This link joins a toy robot's ABS body to its shin and turns at both ends, held by rubber rings. From the body's middle along the hip axis, the body offers 7.2 mm bores at 9.9 to 11.2 mm and 15.5 to 17.2 mm, the outer one flared at 45° from 16.7 mm to 8.2 mm across at its mouth, a seat for a 7 x 2 mm ring at 6 mm, and, 8.15 to 10.25 mm out, a wedge for lugs 3.4 mm wide that limits the swing to 30° back and 90° forward; the knee lies 26 mm out and 22.8 mm below the hip, where the shin has a 3.5 mm pin, two faces 3.4 mm either side that each squeeze a 1.5 mm ring to 1.2 mm, and a stop for a 2 mm wide tail reaching 4.7 mm. The ankle, 18.3 mm below the knee, may be pulled any way with 90 N, and each joint twisted with 0.45 N m, for ten seconds; 200,000 links a year.

Acetal runs in ABS without seizing and is strong enough for a one-piece link that is pulled along the leg, but not for one pulled across it. The link is therefore die-cast in a zinc alloy, Zamak 5, and nickel-plated to run in metal bores without seizing; it weighs about 9.5 g, against 2 g in acetal. Pulled along the leg, 90 N acts 9.3 mm outside the straight part of the outer bore: 837 N mm on the cored 7 mm axle is 25 MPa. The link sees about 21 MPa where it leaves the hub, against roughly 230 MPa for this alloy.

The axle has a flange inside the body and a hub outside, so it cannot slide out once the body closes. Its inner end is grooved for the ring, and two lugs on the flange meet the wedge, one at each end of the swing. A bore of about 2.7 mm keeps the walls even.

The knee's eye is 4.4 mm wide, which leaves each ring its 1.2 mm, and is bored 3.7 mm.

The weak directions are across the leg: a pull at the ankle would break a 5 x 4 mm link of acetal at about 25 N sideways, and at about 21 N when the straight leg is pulled on forward against its stops, which misses the 90 N by a factor of 4.3. Zinc alone is no cure: at the stops that link would see about 280 MPa, and a lug 1.7 mm thick about 300 MPa. The link is therefore 6 x 5 mm at the hub and tapers to 5 x 4 mm at the knee, widened outward only, so that it clears the shin as the knee bends. The lugs are 2.5 mm thick, as far toward the ring as its squeezed cord allows. 90 N sideways then gives about 140 MPa in the link and 112 MPa in the axle, and 90 N at the stops about 160 MPa in the link and 205 MPa in a lug, against roughly 230 MPa. The body's designer is asked to hold both bores, and the wedge made 0.8 mm longer toward the ring, from 7.35 mm out, in a metal bracket, since each bore takes about 670 N sideways, which is over 70 MPa on bare ABS that yields at roughly 40 MPa. The bracket must be split through the hip axis and screwed together, as flange and hub do not pass a closed bore. The shin's designer is asked for a pin and stop in metal too, since ABS would see about 70 MPa there. Until both are in metal, the link holds 90 N across the leg but the pieces at its two ends do not. The die parts through axle and link, with slides for the bores.

CAD program (CadQuery, mm):

```python
"""Thigh, die-cast in zinc alloy."""

import math
import cadquery as cq

PIN_DRAFT = 0.6
PLAY, BOND = 0.1, 0.05  # play a side between loose pieces, and the slight slope of the flange's and hub's faces
STUB_D, STUB_BEAD = 7, 0.3  # the axle's inner end, which carries the hip's rubber ring, and the height of the bead beside it
HUB = [(17.2, 4.3), (22.3, 4.3), (22.5, 3.7), (23, 3.7), (23.3, 4.1), (24.7, 4.1), (25.6, 3.1)]  # x, radius
AXLE_D, AXLE_FILLET, AXLE_FLANGE, AXLE_BORE = 7, 0.6, 8.6, 2.8
HIP_RING_X, HIP_RIB = 6, (9.9, 11.2)
HIP_LUG = (3.4, 6.4, 2.5)  # width, reach and thickness, which just clears the squeezed ring
LINK_X, LINK_HIP, LINK_KNEE, LINK_EDGE = 20, (6, 5), (5, 4), 0.7  # the link's width and thickness at its two ends
LEG_X, THIGH_L = 26, 22.8
KNEE_D, KNEE_W, KNEE_PIN, KNEE_TAIL = 6.6, 4.4, 3.5, (2, 4.7)


def slope(degrees):
    return math.tan(math.radians(degrees))


def post(at, d, length, draft=PIN_DRAFT):
    """A core pin that starts d across at a point, and widens along x (or against it, if length is negative)."""
    height = abs(length)
    return cq.Solid.makeCone(d / 2, d / 2 + height * slope(draft), height, cq.Vector(*at), cq.Vector(math.copysign(1, length), 0, 0))


def faceted(*sections):
    """A solid through polygons, with a facet between each two edges."""
    sections = [[cq.Vector(*p) for p in s] for s in sections]
    faces = [cq.Face.makeFromWires(cq.Wire.makePolygon(s, close=True)) for s in (sections[0], sections[-1])]
    for near, far in zip(sections, sections[1:]):
        for k in range(len(near)):
            a, b, c, d = near[k - 1], near[k], far[k], far[k - 1]
            flat = abs((b - a).cross(d - a).normalized().dot(c - a)) < 1e-7
            if flat:
                faces.append(cq.Face.makeFromWires(cq.Wire.makePolygon([a, b, c, d], close=True)))
            else:
                faces.append(cq.Face.makeRuledSurface(cq.Edge.makeLine(a, b), cq.Edge.makeLine(d, c)))
    return cq.Solid.makeSolid(cq.Shell.makeShell(faces)).fix()


def ring_stub(x):
    """Rows of (length, radius) for a shaft's end whose groove carries a friction ring at x, behind a bead with a lead-in."""
    r, bead = STUB_D / 2, STUB_D / 2 + STUB_BEAD
    return [(x - 1.8, 0), (x - 1.75, r - 0.4), (x - 1.2, bead), (x - 0.9, bead), (x - 0.6, r), (x + 0.6, r), (x + 0.9, bead)]


HIP_FLANGE_FACE = HIP_RIB[0] - 1.5 * PLAY


def link_section(x, z, size):
    a, b = (across / 2 for across in size)
    half = [(a, 0), (a - 0.03, b - LINK_EDGE), (a - LINK_EDGE, b), (LINK_EDGE - a, b), (0.03 - a, b - LINK_EDGE)]
    return [(x + u * turn, v * turn, z) for turn in (1, -1) for u, v in half]


(lug_w, lug_reach, lug_t), (tail_w, tail_l) = HIP_LUG, KNEE_TAIL
flange_back, root = HIP_FLANGE_FACE - lug_t, (HUB[0][0] - BOND, AXLE_D / 2)

axle = (
    cq.Workplane("XY")
    .polyline([
        *ring_stub(HIP_RING_X), (flange_back - PLAY, STUB_D / 2 + STUB_BEAD), (flange_back - BOND, AXLE_FLANGE / 2), (HIP_FLANGE_FACE - BOND, AXLE_FLANGE / 2),
        (HIP_FLANGE_FACE, AXLE_D / 2), root, *HUB, (HUB[-1][0] + PLAY, 1.5), (HUB[-1][0] + PLAY, 0),
    ])
    .close()
    .revolve(360, (0, 0, 0), (1, 0, 0))
    .edges("%CIRCLE")
    .edges(cq.selectors.NearestToPointSelector((root[0], 0, 0)))
    .fillet(AXLE_FILLET)
)

# two stop lugs
lugs = cq.Workplane("XY", origin=(flange_back + (lug_t - PLAY) / 2, 0, 0)).box(lug_t - PLAY, lug_w, 2 * lug_reach)

link = faceted(link_section(LINK_X + 0.6, -2, LINK_HIP), link_section(LEG_X + 0.3, 0.5 - THIGH_L, LINK_KNEE))

# knee eye with its stop tail
knee = cq.Workplane("YZ", origin=(LEG_X, 0, -THIGH_L))
eye = (
    knee.circle(KNEE_D / 2)
    .extrude(KNEE_W / 2, both=True)
    .union(knee.center(0, -tail_l / 2).rect(tail_w, tail_l).extrude(KNEE_W / 2, both=True))
)

thigh = axle.union(lugs).union(link).union(eye)
for side in (1, -1):
    thigh = thigh.cut(post((LEG_X + side * KNEE_W / 2, 0, -THIGH_L), KNEE_D - 0.2, side * 3, 10))
knee_pin = cq.Workplane("YZ", origin=(LEG_X, 0, -THIGH_L)).circle(KNEE_PIN / 2 + PLAY).extrude(KNEE_W, both=True)
thigh = thigh.cut(knee_pin).cut(post((HUB[-1][0] - 2, 0, 0), AXLE_BORE - 0.2, -20))

result = thigh
```
